Design the inner half of a running robot's right thigh. An outer cover closes it and follows your outline and joint pattern; they meet 28 mm outward of the leg's middle plane. Datum: the hip centre in that plane.

- Hip drive: output face 46 mm inward, 68 mm across, six M6 on a 48 mm circle and two 5 mm pins. A fixed ring stands 50 mm inward.
- Knee crank: turns about the hip axis inside the thigh and sweeps a radius of 61 mm. Its end runs in a bronze bush, 28 mm outside and 15 long, from 45 to 30 mm inward.
- Knee rod: runs down inside, reaching 61 mm ahead of the line from hip to knee.
- Knee: 400 mm below the hip; bearing 42 × 16 mm, 28 to 44 mm inward, then a 37 × 4 mm seal.
- Shin: 44 mm wide, centred on the middle plane; turns about the knee from straight to 145° folded back. Its upper end sweeps a radius of 62 mm. When folded, its ring, 128 mm across, has its centre 300 mm below the hip and 70 mm behind the line from hip to knee.

Peak loads: 11.4 kN at the bush, 10.8 kN at the knee bearing, 295 N m across the hip joint. Ten a year.

Crank and rod work inside, so this half is a deep tub, hollowed from a block of 7075-T6 and then finished from outside. The inside corners have a radius of 8.5 mm, which lets a stout cutter reach the floor.

The crank's sweep sets the outline: 61 mm, 1 mm of air and a 3 mm wall make 65 mm round the hip and along the front.

The whole leg hangs on the floor at the hip. It is 7 mm thick there: 2 mm for the drive's recess and 5 mm under the screw heads. With 295 N m across the joint, the most loaded M6 sees 4 × 295 / (6 × 0.048) = 4.1 kN. Further down, the skin thins to 2.5 mm and has two slots of 100 × 21 mm.

A 35 mm boss holds the crank's bush, and a 20 mm thick cheek holds knee bearing and seal. Eight M4 threads and two dowels join the cover.

The part in CadQuery (millimetres):

```python
"""Right thigh tub."""

import math
import cadquery as cq

THIGH = 400
METRIC = {3: (0.5, 3.4, 6, 5.5, 2.5), 4: (0.7, 4.5, 8, 7, 3), 5: (0.8, 5.5, 10, 8.5, 4), 6: (1, 6.6, 11, 10, 5), 8: (1.25, 9, 15, 13, 6), 10: (1.5, 11, 18, 16, 8)}
PRESS = 0.02
OUTPUT_D = 68
OUTPUT_PCD = 48
OUTPUT_PILOT = 2
OUTPUT_GRIP = 5
DRIVE_PIN = 5
THIGH_HALF, CHEEK_Y, THIGH_WALL, THIGH_SKIN, THIGH_R, KNEE_R = 48, 28, 3, 2.5, 65, 33
THIGH_SLOTS, THIGH_SLOT_X, THIGH_SLOT = (-266, -147), 32, (100, 21)
FRONT_BOSSES, HIP_BOSSES, BACK_BOSSES, BOSS_R = (-338, -196, -40), (50, 125, 180), [(-4.5, -197), (0.5, -306)], 4.5
THIGH_DOWELS = [(-7, -110), (-0.5, -255)]
THIGH_PINHOLES = [(-1, -343), (53, -340), (54, -187), (56, -36)]
TUB_POCKET = (1.5, -90)
FRONT_WALL_END = -358
BACK_WALL_END = -325
KNEE_BEARING = (20, 42, 16)
KNEE_SEAL = (37, 4)
CRANK_SLEEVE, CRANK_SLEEVE_Y, CRANK_BUSH = (20, 25, 16), 29, (28, 15)  # the crank's second bearing, in the thigh's tub
CUTTER_R = 8.5  # inside corners of the deep pockets


def polar(radius, angle):
    return radius * math.cos(math.radians(angle)), radius * math.sin(math.radians(angle))


def circle_of(diameter, count, start=0):
    """Places evenly spaced on a pitch circle."""
    return [polar(diameter / 2, start + 360 * k / count) for k in range(count)]


def side(y):
    """A workplane across the thigh at y, with x and z as its axes."""
    return cq.Workplane("XZ", origin=(0, y, 0))


def discs(diameter, places, start, end):
    """Round bars between two heights along Y."""
    return side(start).pushPoints(places).circle(diameter / 2).extrude(start - end)


def belt(*wheels):
    """A 1 mm plate in the outline of a belt laid anticlockwise round circles (x, z, r); one with a negative r presses it in."""
    spans = []
    for (u0, v0, r0), (u1, v1, r1) in zip(wheels, wheels[1:] + wheels[:1]):
        normal = math.degrees(math.atan2(v1 - v0, u1 - u0) - math.acos((r0 - r1) / math.hypot(u1 - u0, v1 - v0)))
        (a0, b0), (a1, b1) = polar(r0, normal), polar(r1, normal)
        spans.append(((u0 + a0, v0 + b0), (u1 + a1, v1 + b1)))
    outline = side(0).moveTo(*spans[0][0])
    for (_, end), (following, _) in zip(spans, spans[1:] + spans[:1]):
        outline = outline.lineTo(*end).tangentArcPoint(following, relative=False)
    return outline.close().extrude(-1)


def rounded(plate, radius):
    """The outline of a plate with its sharp corners rounded."""
    outline = plate.faces("<Y").wires().val()
    corners = []
    for corner in outline.Vertices():
        at = cq.Vector(*corner.toTuple())
        ways = [edge.tangentAt(t) for edge in outline.Edges() for t in (0, 1) if (edge.positionAt(t) - at).Length < 1e-4]
        if len(ways) == 2 and ways[0].cross(ways[1]).Length > 0.02:
            corners.append(corner)
    return outline.fillet2D(radius, corners)


def prism(outline, start, end):
    """Extrudes an outline between two coordinates along Y."""
    return cq.Workplane("XZ").add(outline.translate(cq.Vector(0, start, 0))).toPending().extrude(start - end)


OUTPUT_HOLES, PIN_HOLES = circle_of(OUTPUT_PCD, 6), circle_of(OUTPUT_PCD, 2, 90)

THIGH_WHEELS = [(0, 0, THIGH_R), (-44, -85, -30), (-33, -335, -30), (0, -THIGH, KNEE_R), (THIGH_R - 35, -352, 35)]
OUTER_BOSSES = [(THIGH_R + 0.5, z) for z in FRONT_BOSSES] + [polar(THIGH_R + 1, angle) for angle in HIP_BOSSES]
THIGH_SCREWS = OUTER_BOSSES + BACK_BOSSES
KNEE = (0, -THIGH)
BUSH_FLOOR = CRANK_SLEEVE_Y + CRANK_SLEEVE[2]


def thigh_room(end, start=None):
    """The inside of the thigh, down to the height end: from the hip's disc, or from start, its upper back corner."""
    front = THIGH_R - THIGH_WALL - CUTTER_R
    if start:
        top = [(x, start[1] - CUTTER_R, CUTTER_R) for x in (front, start[0] + CUTTER_R)]
    else:
        top = [(x, z, r - THIGH_WALL) for x, z, r in THIGH_WHEELS[:2]]
    room = belt(*top, (TUB_POCKET[0] + CUTTER_R, end + CUTTER_R, CUTTER_R), (front, end + CUTTER_R, CUTTER_R))
    return rounded(room.cut(discs(2 * BOSS_R + 1, BACK_BOSSES + THIGH_DOWELS, 0, 1)), CUTTER_R)


thigh_outline = rounded(belt(*THIGH_WHEELS).union(discs(2 * BOSS_R, OUTER_BOSSES, 0, 1)), CUTTER_R)
flange = THIGH_HALF - OUTPUT_PILOT
floor = flange - OUTPUT_GRIP
seat = CHEEK_Y + KNEE_BEARING[2]

# A hollow side plate with two slots, and the cheek with the knee bearing
tub = (
    prism(thigh_outline, CHEEK_Y, THIGH_HALF)
    .cut(prism(thigh_room(FRONT_WALL_END, TUB_POCKET), CHEEK_Y, THIGH_HALF - THIGH_SKIN))
    .cut(side(CHEEK_Y).pushPoints([(THIGH_SLOT_X, z) for z in THIGH_SLOTS]).slot2D(*THIGH_SLOT, 90).extrude(CHEEK_Y - THIGH_HALF))
    .cut(discs(KNEE_BEARING[1] - PRESS, [KNEE], CHEEK_Y, seat))
    .cut(discs(KNEE_SEAL[0], [KNEE], seat, THIGH_HALF))
    .cut(discs(3.4, [(x, 26 - THIGH) for x in (-8, 8)], THIGH_HALF - 6, THIGH_HALF))
)

# The walls stop short of the knee, the back one higher than the front one
knee_gap = (
    side(-CHEEK_Y)
    .polyline([(-100, -500), (100, -500), (100, FRONT_WALL_END), (30, FRONT_WALL_END), (30, BACK_WALL_END), (-100, BACK_WALL_END)])
    .close()
    .extrude(-2 * CHEEK_Y)
)
walls = (
    prism(thigh_outline, -CHEEK_Y, CHEEK_Y)
    .cut(prism(thigh_room(FRONT_WALL_END - 20), -CHEEK_Y, CHEEK_Y))
    .cut(knee_gap)
)
tub = tub.union(walls)

# The floor stays thick from wall to wall, since the whole leg hangs on it: 5 mm in the drive's recess, 7 mm round it
tub = (
    tub.cut(prism(thigh_room(FRONT_WALL_END), CHEEK_Y, floor))
    .union(discs(35, [(0, 0)], BUSH_FLOOR - CRANK_BUSH[1], THIGH_HALF))
    .cut(discs(CRANK_BUSH[0], [(0, 0)], 0, BUSH_FLOOR))
)

# Pilot recess, six screw holes and two dowel holes for the output flange of a leg drive
tub = (
    tub.cut(discs(OUTPUT_D + 0.05, [(0, 0)], flange, THIGH_HALF))
    .cut(discs(METRIC[6][1], OUTPUT_HOLES, floor, flange))
    .cut(discs(DRIVE_PIN, PIN_HOLES, floor, flange))
    .cut(discs(CRANK_SLEEVE[1] + 1, [(0, 0)], floor, flange))
    .cut(discs(2.5, THIGH_PINHOLES, floor, THIGH_HALF))
)

# Blind threads; the core hole runs three pitches further
pitch = METRIC[4][0]
tub = (
    tub.cut(discs(4, THIGH_SCREWS, -CHEEK_Y, -CHEEK_Y + 12))
    .cut(discs(round(4 - pitch, 1), THIGH_SCREWS, -CHEEK_Y, -CHEEK_Y + 12 + 3 * pitch))
    .cut(discs(5 - PRESS, THIGH_DOWELS, -CHEEK_Y, -CHEEK_Y + 9))
)

result = tub
```
